Three navigation cameras, 0.18 kg together, sit on a folded mast in the nose of a cleaning robot. The mast is a steel strip 90 wide and 2 thick, bolted on at its foot. Alone it would nod as the robot drives, and blur the pictures. Design the piece that stops this; one goes near each edge of the strip, so we need 1,600 a year.

The strip's inner face runs through these corners, given as y (rearward from the drive axle) and z (from the floor) in mm: −585, 870 (foot's top); −585, 816; −746, 816; −781, 870; −727, 899; −727, 961; −715, 1000 (top). Its bends have an inside radius of 2 and an outside radius of 4. The space behind the cameras is free, but their cables should find a way through. The place is dry.

Bent about its thin side, the bare strip is very soft. A push at its top, 185 mm above an arm 163 mm long, moves it by about 0.6 mm per newton. With some 0.4 kg moving, that gives a frequency near 10 Hz, which uneven floors easily excite.

A flat web welded into the folds cures it, since the strip can then no longer open at its bends. I cut it by laser from the same 2 mm S235 as the strip, so that both take the weld's heat alike. One edge follows the strip's inner corners and radii all the way, so the rib locates itself. The free edge runs straight from the foot to the top, and ties the two ends together.

A three-cornered window with 10 mm radii saves weight and lets cables through. It leaves a band about 43 mm wide along the free edge, where the tie force runs. The rib is zinc plated together with the mast, after welding.

The part in CadQuery (millimetres):

```python
"""Mast rib. Lies in the mast's bends and ties its top to its foot."""

import cadquery as cq

WALL = 3.5  # moulded covers
BROW_FACE = ((0, -810, 856), (0, -1, -0.66))
CAMERA_BODY = (90, 25, 25)
FRAME_BACK = -580
FRAME_T = 3
FRAME_TOP = 870


def offset(plane, distance):
    """The plane moved along its normal."""
    return cq.Plane(plane.origin + plane.zDir * distance, plane.xDir, plane.zDir)


def folded(line, t):
    """The inner side of sheet t thick along a middle line, bent to an inner radius of t, as (y, z, radius)."""
    spots, side = [cq.Vector(*p) for p in line], []
    ways = [(b - a).normalized() for a, b in zip(spots, spots[1:])]
    for spot, a, b in zip(spots, ways[:1] + ways, ways + ways[-1:]):
        corner = spot + cq.Vector(a.y + b.y, -a.x - b.x) * (t / 2 / (1 + a.dot(b)))
        turn = -a.cross(b).z
        side.append((corner.x, corner.y, 0 if abs(turn) < 1e-9 else t if turn > 0 else 2 * t))
    return side


UP_CAMERA = cq.Plane((0, -750, 992), (1, 0, 0), (0, -1, 0.3))
MONO_CAMERA = cq.Plane((0, -758, 928), (1, 0, 0), (0, -1, 0))
DOWN_CAMERA = cq.Plane((0, -797, 836), (1, 0, 0), BROW_FACE[1])

WEB = cq.Plane((0, FRAME_BACK - FRAME_T, 0), (1, 0, 0), (0, -1, 0))  # the frame's front face, which the mast's foot is bolted to


def meet(a, b):
    """Where two planes across the robot meet, as (y, z)."""
    m, n = a.zDir, b.zDir
    p, q = m.dot(a.origin), n.dot(b.origin)
    det = m.y * n.z - m.z * n.y
    return (p * n.z - q * m.z) / det, (m.y * q - n.y * p) / det


def level(z):
    return cq.Plane((0, 0, z), (1, 0, 0), (0, 0, 1))


CAMERA_BACKS = [offset(at, -WALL - 1 - CAMERA_BODY[2]) for at in (DOWN_CAMERA, MONO_CAMERA, UP_CAMERA)]
MAST_T = 2


def mast_line():
    down, mono, up = (offset(at, -MAST_T / 2) for at in CAMERA_BACKS)
    root, floor = offset(WEB, MAST_T / 2), level(815)
    return [(root.origin.y, FRAME_TOP), meet(root, floor), meet(floor, down), meet(down, level(870)), meet(mono, level(900)),
            meet(mono, up), meet(up, level(1000))]


inside = folded(mast_line(), MAST_T)
(foot_y, foot_z, _), (top_y, top_z, _) = inside[0], inside[-1]
corners = [*inside, (top_y + 14, top_z, 6), (foot_y - 14, foot_z, 6)]

rib = cq.Workplane("YZ").polyline([(y, z) for y, z, _ in corners]).close().extrude(MAST_T)
for y, z, radius in corners:
    if radius:
        rib = rib.edges(cq.selectors.NearestToPointSelector((MAST_T / 2, y, z))).fillet(radius)

window = (
    cq.Workplane("YZ")
    .polyline([(-630, 838), (-712, 838), (-712, 945)])
    .close()
    .extrude(MAST_T)
    .edges("|X")
    .fillet(10)
)

result = rib.cut(window)
```
